An air duct in a moulded pump foot is open at one end, where the mould's pin was drawn out. This part closes it for good.
- Datum: the outer face of the foot, which is PA6 with 30% glass.
- The mouth is a round recess, 5.0 mm across and 2 mm deep; behind it the duct is 4.4 mm across and narrows by half a degree a side.
- Nothing may reach deeper than 5.5 mm, where another passage crosses.
- Air at 6 bar pushes outward; no leak is allowed.
- Nothing may stand out of the face.
- Each pump has two, so 400,000 a year are needed.

The push is small, 15.2 mm² × 0.6 MPa = 9 N; tightness is the real demand. I mould the plug in the same PA6-GF30 as the foot, so that the two can be welded by ultrasound.

The head is 4.9 mm across and 2 mm long. The recess guides it with 0.05 mm a side, but it is 0.25 mm a side too big for the duct. The horn drives it 1 mm deeper, and that overlap melts into a ring-shaped joint of about 14 mm², loaded to under 1 MPa. A tip 1.5 mm long, tapering from 4.2 to 3.6 mm, finds the duct first. After welding it reaches 4.5 mm deep, clear of the crossing passage. The gate sits on this tip, where its stub touches nothing.

The part in CadQuery (millimetres):

```python
"""Duct plug."""

import cadquery as cq

WELD_STOCK = 0.25
DUCT_D = 4.4
PLUG_D, PLUG_HEAD, PLUG_L = DUCT_D + 2 * WELD_STOCK, 2, 3.5

result = (
    cq.Workplane("XZ")
    .polyline([
        (0, 0),
        (PLUG_D / 2, 0),
        (PLUG_D / 2, PLUG_HEAD),
        (DUCT_D / 2 - 0.1, PLUG_HEAD),
        (DUCT_D / 2 - 0.4, PLUG_L),
        (0, PLUG_L),
    ])
    .close()
    .revolve(360, (0, 0, 0), (0, 1, 0))
)
```
